The core of a rotating brush half on a pool robot, this part carries five soft finned rings, stretched on side by side, with a bore of 52.8 mm when free. The rings fill 150 mm. At each end a disc plugs in, with a plug of 47.4 mm diameter and two opposite snap barbs, 4 mm wide, which reach out to a radius of 24.6 mm and lie 10 to 14.4 mm in from the end. If the brush jams, the drive puts in up to 1.7 N m. It turns at 125 rpm, flooded with chlorinated or salted water. Four go into each robot, 80,000 a year.

A plain round core of constant section is cheapest as extruded tube, cut to length and drilled in a jig, with no mould at all. PVC stands pool water.

The outside is 54 mm, so the rings are stretched by 1.2 mm and grip. The wall is 3 mm, which leaves a 48 mm bore and 0.3 mm all round the discs' plugs. The length is 150 mm, to match the rings.

Two 6 mm holes go straight across, 12 mm from each end, and open both walls. Each therefore spans 9 to 15 mm from the end and takes a barb with some play lengthwise. In a jam, if the barbs carried all the torque, each would press on the edge of its hole with 1.7/(2 x 0.0243) = 35 N. It reaches only 0.6 mm into the wall, so this has to be tested. Both ends are alike, so the tube cannot go in the wrong way round.

The model, in CadQuery:

```python
"""Brush tube. ."""

import cadquery as cq

BRUSH_LENGTH = 150
TUBE_D, TUBE_WALL, TUBE_HOLE, TUBE_HOLE_AT = 54, 3, 6, 12

tube = cq.Workplane("XY").circle(TUBE_D / 2).circle(TUBE_D / 2 - TUBE_WALL).extrude(BRUSH_LENGTH)

# the discs snap into these
holes = (
    cq.Workplane("XZ")
    .pushPoints([(0, TUBE_HOLE_AT), (0, BRUSH_LENGTH - TUBE_HOLE_AT)])
    .circle(TUBE_HOLE / 2)
    .extrude(TUBE_D, both=True)
)

result = tube.cut(holes)
```
